A servo motor's encoder needs a lid at the rear that also carries its cable connector. Take the lid's mouth, on the shaft's axis, as datum; depths run rearward. Seen from the motor's front, x runs to the right and y upward.

- It closes on a flat round neck, 79.5 mm across, with M3 threads 6 deep at (40.7, 23.5) mm and at quarter turns.
- The encoder's rim, 71.7 mm across, stands 5.3 mm into the lid. Parts behind it reach 18.3 mm deep, and a harness runs out to radius 34.7, 16.6 mm deep.
- The connector has a 25 mm square flange with M2.5 screws at 18.3 mm pitch. It faces upward, 45 mm from the axis, 16.5 mm toward +x and 13.5 mm deep. Its body behind the flange is 12.9 mm across, and a plug 7.7 mm wide must pass first.
- IP67, at about 100 °C inside.
- Depth available: 45 mm.
- Quantity: 20,000 a year.

The lid has to be watertight, take threads and pass heat, so it is die cast in A380. The connector pad grows out of the round wall, and a side core opens it. The mouth, pad face and threads are machined.

It is 26 mm deep with a 2.8 mm floor, which leaves 4.9 mm behind the tallest part. The mouth is bored to 72 mm for 6 mm, so it centres on the rim with 0.15 a side. A recess 1.55 deep round that bore takes an O-ring of 2 mm cord. The faces meet metal to metal and squeeze it by 23%. The lip outside the recess is 1.15 mm thick.

Four lugs, 5.3 mm thick, carry the M3 screws outside the seal. The pad's bore is 14 mm at the top and narrows by 2° a side for the core. That still passes the connector's body and the plug. The M2.5 threads are 6 mm deep.

The part in CadQuery (millimetres):

```python
"""Encoder cover. Its mouth lies on z = 0, and depths run toward -z; y is upward."""

import math
import cadquery as cq

STOCK = 0.5  # left on cast faces that are machined
DRAFT = 1
CORE_DRAFT = 2
NOSE = 0.4  # radius of turned inside corners
PITCH = {2: 0.4, 2.5: 0.45, 3: 0.5, 4: 0.7, 5: 0.8, 6: 1}
CLEARANCE = {2: 2.4, 2.5: 2.9, 3: 3.4, 6: 6.6}
DRILL_POINT = 140
ACROSS_CORNERS = 165
FRAME_FRONT = -19
FRAME_L = 80
FRAME_REAR = FRAME_FRONT - FRAME_L
REGISTER_EDGE = 0.3
BRACKET_L = 36
NECK_D, NECK_L = 79.5, 10
NECK_Z = -BRACKET_L - NECK_L
COVER_O_RING = (2, 1.55, 2.6)  # cord, and depth and width of its recess in the mouth
COVER_Z = FRAME_REAR + NECK_Z
COVER_END = -171
COVER_L, COVER_END_R, COVER_EDGE = COVER_Z - COVER_END, 39, 3.5
LUG_AT = (40.7, 23.5)
LUG_W = 9
LUG_T = 5.3
PAD_X, PAD_W, PAD_H, PAD_BACK = 16.5, 25, 45, 0.8
COVER_FLOOR_T, COVER_INSIDE_R, COVER_REGISTER_L, PAD_BORE, PAD_THREAD = 2.8, 35.6, 6, 14, 6
SIGNAL_Z = -158.5
SIGNAL_HOLES = 18.3
ENCODER_D = 72


def pinwheel(point):
    x, y = point
    return [(x, y), (-y, x), (-x, -y), (y, -x)]


def tan(angle):
    return math.tan(math.radians(angle))


LUG_HOLES = pinwheel(LUG_AT)
PAD_TOP = cq.Plane((PAD_X, PAD_H, SIGNAL_Z - COVER_Z), (1, 0, 0), (0, 1, 0))


def turned(*corners):
    """A round piece, from half of its section as (radius, z)."""
    return cq.Workplane("XZ").polyline(corners).close().revolve(360, (0, 0, 0), (0, 1, 0))


def tap_drill(d, thread):
    """Diameter and full depth of the hole under a blind thread."""
    return d - PITCH[d], thread + 2 * PITCH[d]


def tapped(d, thread):
    """What a blind tapped hole takes away, from z = 0 down."""
    core, depth = tap_drill(d, thread)
    r, mouth = d / 2, 0.2
    return turned(
        (0, 0),
        (r + mouth, 0),
        (r, -mouth),
        (r, -thread),
        (core / 2, -thread),
        (core / 2, -depth),
        (0, -depth - core / 2 / tan(DRILL_POINT / 2)),
    )


def lug():
    """One of the four screw lugs of the encoder cover."""
    x, y, half = *LUG_AT, LUG_W / 2
    plan = cq.Sketch().rect(LUG_W, 16 + half).vertices(">Y").fillet(2.5)
    return (
        cq.Workplane("YX", origin=(x + (half - 16) / 2, y, STOCK))
        .placeSketch(plan)
        .extrude(LUG_T + STOCK, taper=CORE_DRAFT)
        .faces("<Z")
        .edges()
        .fillet(0.6)
    )


def side_core(bore, depth):
    """The drafted core of a lead way, from the cast face above the pad inward."""
    mouth = PAD_TOP.toWorldCoords((0, 0, STOCK))
    cone = cq.Solid.makeCone(bore / 2, bore / 2 - depth * tan(CORE_DRAFT), depth, mouth, -PAD_TOP.zDir)
    return cq.Workplane(obj=cone)


def cover_blank():
    """The encoder cover as cast, before the side core opens its pad."""
    wide, rear, floor = PAD_W / 2 + 0.3, PAD_W / 2 + 0.3 - COVER_L * tan(DRAFT), COVER_FLOOR_T - COVER_L
    blank = (
        turned((0, STOCK), (NECK_D / 2, STOCK), (NECK_D / 2, -PAD_BACK), (COVER_END_R, -COVER_L), (0, -COVER_L))
        .faces("<Z")
        .edges()
        .fillet(COVER_EDGE)
    )
    for side in range(4):
        blank = blank.union(lug().rotate((0, 0, 0), (0, 0, 1), 90 * side))
    plan = [(PAD_X - wide, -PAD_BACK), (PAD_X + wide, -PAD_BACK), (PAD_X + rear, -COVER_L), (PAD_X - rear, -COVER_L)]
    pad = (
        cq.Workplane("XZ", origin=(0, PAD_X, 0))
        .polyline(plan)
        .close()
        .extrude(PAD_X - PAD_H - STOCK)
        .edges("|Y")
        .edges("<Z")
        .fillet(2)
    )
    inside = (
        turned((0, STOCK), (COVER_INSIDE_R, STOCK), (COVER_INSIDE_R - 0.8, floor), (0, floor))
        .faces("<Z")
        .edges()
        .fillet(2.5)
    )
    return blank.union(pad).cut(inside)


def cover_bore():
    """The faced mouth and the register. The O-ring lies round the spigot that enters, and the joint faces squeeze it by 23%."""
    far = ACROSS_CORNERS
    r, (_, depth, width) = ENCODER_D / 2, COVER_O_RING
    return (
        cq.Workplane("XZ")
        .moveTo(0, 1)
        .lineTo(far, 1)
        .lineTo(far, 0)
        .lineTo(r + width, 0)
        .lineTo(r + width, -depth + NOSE)
        .tangentArcPoint((r + width - NOSE, -depth), relative=False)
        .lineTo(r + REGISTER_EDGE, -depth)
        .lineTo(r, -depth - REGISTER_EDGE)
        .lineTo(r, -COVER_REGISTER_L + NOSE)
        .tangentArcPoint((r - NOSE, -COVER_REGISTER_L), relative=False)
        .lineTo(0, -COVER_REGISTER_L)
        .close()
        .revolve(360, (0, 0, 0), (0, 1, 0))
    )


lug_holes = cq.Workplane("XY").pushPoints(LUG_HOLES).circle(CLEARANCE[3] / 2).extrude(-LUG_T - 1)
pad_stock = cq.Workplane(PAD_TOP).box(2 * PAD_W, 2 * PAD_W, 2 * STOCK, centered=(True, True, False))
signal_hole = tapped(2.5, PAD_THREAD).val()
signal_holes = (
    cq.Workplane(PAD_TOP)
    .rarray(SIGNAL_HOLES, SIGNAL_HOLES, 2, 2)
    .eachpoint(lambda loc: signal_hole.moved(loc), True)
)

result = (
    cover_blank()
    .cut(side_core(PAD_BORE, 22))
    .cut(cover_bore())
    .cut(lug_holes)
    .cut(pad_stock)
    .cut(signal_holes)
)
```
